This gear sits on a servo and turns a model warship's gun turret.
- It drives a plastic wheel of 48 teeth, module 1, 20 degrees pressure angle, 6 mm wide, on an axis 36 mm away. Both gears lie level.
- The servo turns 1.5 times; the turret needs 270 degrees from that.
- The servo's brass spline has 25 teeth, 6 mm over their tips and 5.55 mm at the root. It is 5.8 mm long and enters from below.
- An M3 screw with a 7 mm washer holds the gear down from above.
- Torque: 0.6 N m. It starts and stops often, in both directions.
- No oil; spray reaches it. Two a year.

From 540 degrees to 270 is a ratio of 2, so the gear has 24 teeth; at module 1 the two then stand exactly 36 mm apart.

It runs without oil and gets wet, which suits acetal. I turn the blank and hob the teeth, since a mould makes no sense for two a year. The face is 6 mm, like the wheel's. At 0.6 N m the teeth carry 0.6 / 0.012 = 50 N, a root stress of about 50 / (6 × 1 × 0.34), or 25 N/mm², which acetal bears.

I don't cut a 25-tooth spline inside. The bore is a plain 5.5 mm, slightly under the spline's root, and the brass teeth cut their own way in as the gear is pressed on. The fit has no play, which helps the aim. The spline ends 0.2 mm below the gear's top, so the washer clamps the gear and not the spline.

The model, in build123d:

```python
"""Training pinion. The servo's 25-tooth spline, 6 mm over its tips, cuts its own way into this bore."""

from math import acos, cos, pi, radians, sin, tan
from build123d import *

PORT, STARBOARD = 1, -1
SIDES = (PORT, STARBOARD)
BACKLASH = 0.12
TRAIN_MODULE = 1
TRAIN_PINION = 24
TRAIN_W = 6
SPLINE_BORE = 5.5


def board(face, thickness, *holes):
    """A flat piece, with (places, diameter) for each set of holes."""
    with BuildPart() as plate:
        extrude(face, thickness, dir=(0, 0, 1))
        for places, d in holes:
            with Locations([(x, y, thickness) for x, y in places]):
                Hole(d / 2)
    return plate.part


def teeth_face(module, teeth):
    """Involute teeth of 20 degrees, one of them on +X."""
    pitch = module * teeth / 2
    base, root, tip = pitch * cos(radians(20)), pitch - 1.25 * module, pitch + module
    involute = lambda r: tan(a := acos(min(base / r, 1))) - a
    half = lambda r: (pi * module / 2 - BACKLASH) / (2 * pitch) + involute(pitch) - involute(r)
    spot = lambda r, k, flank: (r * cos(a := 2 * pi * k / teeth + flank * half(r)), r * sin(a))
    low = base if base > root + 0.1 else root
    with BuildSketch() as face:
        with BuildLine():
            for k in range(teeth):
                for flank in SIDES:
                    ThreePointArc(*[spot(r, k, flank) for r in (low, pitch, tip)])
                    if low > root:
                        Line(spot(root, k, flank), spot(low, k, flank))
                Line(spot(tip, k, -1), spot(tip, k, 1))
                Line(spot(root, k, 1), spot(root, k + 1, -1))
        make_face()
    return face.sketch


result = board(teeth_face(TRAIN_MODULE, TRAIN_PINION), TRAIN_W, ([(0, 0)], SPLINE_BORE))
```
